We need the lower plate of a six-arm drone's hub. Datum is the hub's centre, with arms every 60 degrees from the x axis.

- Six arm blocks stand on it, each 33.4 mm wide, with four M3 screws at 125 and 153 mm out, 13.5 mm either side of the arm's line.
- Twelve posts take M3 screws: six on the arms' lines at 93 mm, six midway between arms at 128 mm.
- A 5 kg camera hangs from four M3 press nuts at x ±30, y ±77.5 mm. They want 4.2 mm holes.
- Camera leads come up through it with plugs up to 10.2 mm wide.
- At this plate's height, folded arms reach in to 163 mm, so stay inside that.

When the drone stands at its rated load, the two arms on the x axis stretch the plate with about 1.2 kN. We rout sheet but have no carbon sheet. 200 a year.

Standing stretches the plate, so it can't buckle and may be thin: 2.5 mm phenolic laminate, routed flat in one setting.

The outline is a 143 mm radius disc with six tabs, 42 mm wide, that reach 160 mm. That leaves 5.4 mm of laminate outside the outer block screws' holes and 3 mm to a folded arm.

Four slots of 38 x 14 mm and two ports of 11 x 17 mm pass the camera's plugs. The slots lie 25 degrees off the x axis, so that a solid strip runs straight between the two loaded arms. It is 21.6 mm wide at its narrowest. Even if it took the whole 1.2 kN alone, it would see about 22 MPa. I cut no large windows, because the camera hangs from this plate.

Screw holes are 3.2 mm. For the cutter, the openings' corners have a 2 mm radius and the tabs' roots 3 mm.

The part in build123d (millimetres):

```python
"""Bottom plate."""

import math
from build123d import *

def polar(radius, angle, about=(0, 0)):
    return about[0] + radius * math.cos(math.radians(angle)), about[1] + radius * math.sin(math.radians(angle))


def bearing(start, end):
    return math.degrees(math.atan2(end[1] - start[1], end[0] - start[0]))


def swung(point, angle):
    return polar(math.hypot(*point), bearing((0, 0), point) + angle)


CLEAR = {2: 2.2, 2.5: 2.7, 3: 3.2}
ARMS = range(0, 360, 60)
PLATE_R = 143
BOTTOM_T = 2.5
TAB_R, TAB_W = 160, 42
CABLE_SLOT_R, CABLE_SLOT_ANGLE, CABLE_SLOT, CABLE_PORT_R, CABLE_PORT = 58, 25, (38, 14), 49, (11, 17)
GIMBAL_RAILS, PRESS_NUT_HOLE = (60, 155), 4.2  # M3 nuts on 60 x 155 for the hangers of gimbal rails, each next to a post
GIMBAL_NUTS = [(x * GIMBAL_RAILS[0] / 2, y * GIMBAL_RAILS[1] / 2) for x in (-1, 1) for y in (-1, 1)]
INNER_POST_R = 93
RIM_POST_R = 128
INNER_POSTS = [polar(INNER_POST_R, a) for a in ARMS]
RIM_POSTS = [polar(RIM_POST_R, a + 30) for a in ARMS]
FOLD_R = 177
BLOCK_SCREWS = [(x, y) for x in (-52, -24) for y in (-13.5, 13.5)]


def plate_outline():
    with BuildSketch() as face:
        Circle(PLATE_R)
        with PolarLocations(TAB_R - 15, len(ARMS)):
            RectangleRounded(30, TAB_W, 2)
        fillet([v for v in face.vertices() if abs(math.hypot(v.X, v.Y) - PLATE_R) < 0.01 and abs(v.Y) > 1], 3)
    return face.sketch


PLATE_HOLES = [swung((FOLD_R + x, y), a) for a in ARMS for x, y in BLOCK_SCREWS] + INNER_POSTS + RIM_POSTS

with BuildPart() as piece:
    with BuildSketch():
        add(plate_outline())
        for angle in (CABLE_SLOT_ANGLE, -CABLE_SLOT_ANGLE):
            with PolarLocations(CABLE_SLOT_R, 2, angle):
                RectangleRounded(*CABLE_SLOT, 2, mode=Mode.SUBTRACT)
        with PolarLocations(CABLE_PORT_R, 2, 60):
            RectangleRounded(*CABLE_PORT, 2, mode=Mode.SUBTRACT)
        with Locations(GIMBAL_NUTS):
            Circle(PRESS_NUT_HOLE / 2, mode=Mode.SUBTRACT)
        with Locations(PLATE_HOLES):
            Circle(CLEAR[3] / 2, mode=Mode.SUBTRACT)
    extrude(amount=BOTTOM_T)

result = piece.part
```
